- Closes the charging socket on the after deck of a small survey boat against rain and spray, and stays attached when open.
- Datum: centre of the socket, on the deck's flat seat.
- Socket: flange 13.8 mm across and 2 mm high; opening 6.3 mm wide and 8 mm deep below the flange's seat, with a 2.4 mm pin in the middle that ends 1 mm above the seat.
- Anchor: a 3.5 mm hole, 20.6 mm from the datum, through 3.6 mm of plastic. The underside can be reached before the deck is fitted.
- Motion: the flap is lifted by a finger and swings back about 120 degrees at every charge.
- Outdoors, in sun and wet. 1,500 a year.

A cap that bends at every charge and seals without a fastener wants a soft rubber: silicone, pressed in a two-plate mould.

The flap is a 20 mm disc, 3.6 mm thick, with a 14 mm recess that drops over the socket's flange. Inside it a 6.7 mm plug enters the 6.3 mm opening by 4 mm, so it grips and seals; its 3 mm bore clears the pin. A 7 mm wide tether leads to a smaller lobe.

A tether as thick as the flap is too stout for this swing. Only 20.6 - 10 - 6.5 = 4.1 mm of it lies free between the lobes, so 120 degrees (2.09 rad) stretch its underside by 1.8 x 2.09 / 4.1 = 92 % at every charge: it pushes back hard against the charging plug, and is likely to tear in time. So a groove 6 mm long thins it from below to 1.5 mm, and runs 1 mm into each lobe. The groove's ends are rounded by 0.8 mm, as a sharp corner on the stretched side would start a tear. The 4.4 mm between the rounds stretch by 0.75 x 2.09 / 4.4 = 36 %, and the stiffness falls to a fifteenth.

Under the smaller lobe a 4 mm stem fills the 3.5 mm hole and seals it by its own squeeze. The 5 mm barb starts 3.8 mm down, just past the 3.6 mm wall. Pushing such a soft stem would only buckle it, so a 2.4 mm tail runs 8 mm beyond the barb: it is threaded through and pulled from below.

The model, in FreeCAD:

```python
"""Socket cap. About the socket: a lobe with a plug, and a tether to a smaller lobe with a barbed stem."""

import math
import FreeCAD as App
import Part
from FreeCAD import Vector

ANCHOR_D = 3.5
BARB_D, BARB_L, PULL_TAIL_D, PULL_TAIL_L = 5, 3, 2.4, 8  # the cap's barb is soaped, and drawn through the deck from below by its tail
PAD_T = 3.6

TETHER, FLAP_T = 20.561, 3.6  # the tether runs from socket to anchor, 20 apart in x, along the sloping deck
BEND_L, BEND_T, BEND_ROUND = 6, 1.5, 0.8  # the groove under the tether, and the thickness that it leaves to bend


def sleeve(outside, bore, z0, z1):
    base = Vector(0, 0, z0)
    return Part.makeCylinder(outside / 2, z1 - z0, base).cut(Part.makeCylinder(bore / 2, z1 - z0, base))


# The lobes, radii 10 and 6.5, joined by a tether 7 wide with corners of radius 2
anchor = Vector(-TETHER, 0, 0)
corner_y = 7 / 2 + 2
corner_1 = Vector(-math.sqrt((10 + 2) ** 2 - corner_y ** 2), corner_y, 0)
corner_2 = anchor + Vector(math.sqrt((6.5 + 2) ** 2 - corner_y ** 2), corner_y, 0)
p1 = corner_1 * (10 / (10 + 2))
p2 = corner_1 - Vector(0, 2, 0)
p3 = corner_2 - Vector(0, 2, 0)
p4 = anchor + (corner_2 - anchor) * (6.5 / (6.5 + 2))
mid_1 = corner_1 + (p1 + p2 - corner_1 * 2).normalize() * 2
mid_2 = corner_2 + (p3 + p4 - corner_2 * 2).normalize() * 2
q1, n1, q2, q3, n2, q4 = [Vector(p.x, -p.y, 0) for p in (p1, mid_1, p2, p3, mid_2, p4)]

outline = [
    Part.Arc(q1, Vector(10, 0, 0), p1),
    Part.Arc(p1, mid_1, p2),
    Part.LineSegment(p2, p3),
    Part.Arc(p3, mid_2, p4),
    Part.Arc(p4, anchor - Vector(6.5, 0, 0), q4),
    Part.Arc(q4, n2, q3),
    Part.LineSegment(q3, q2),
    Part.Arc(q2, n1, q1),
]
lobes = Part.Face(Part.Wire([curve.toShape() for curve in outline]))

cap = lobes.extrude(Vector(0, 0, FLAP_T))
cap = cap.makeFillet(1.4, [e for e in cap.Edges if e.CenterOfMass.z > FLAP_T - 0.01])
cap = cap.cut(Part.makeCylinder(7, 2))  # over the socket's flange

# the groove, midway between the lobes
groove_x = -(10 + TETHER - 6.5) / 2
groove_h = 2 * (FLAP_T - BEND_T)
groove = Part.makeBox(BEND_L, 12, groove_h, Vector(groove_x - BEND_L / 2, -6, -groove_h / 2))
groove = groove.makeFillet(BEND_ROUND, [e for e in groove.Edges if abs(e.Length - 12) < 0.001])
cap = cap.cut(groove)

plug = sleeve(6.7, 3, -2, 2)
stem_l = PAD_T + 0.6
stem = Part.makeCylinder(ANCHOR_D / 2 + 0.25, stem_l, Vector(-TETHER, 0, -stem_l))  # it seals its hole
barb_z = -PAD_T - 0.2 - BARB_L
barb = Part.makeCone(PULL_TAIL_D / 2, BARB_D / 2, BARB_L, Vector(-TETHER, 0, barb_z))
tail = Part.makeCylinder(PULL_TAIL_D / 2, PULL_TAIL_L, Vector(-TETHER, 0, barb_z - PULL_TAIL_L))

result = cap.multiFuse([plug, stem, barb, tail]).removeSplitter()
Part.show(result)
```
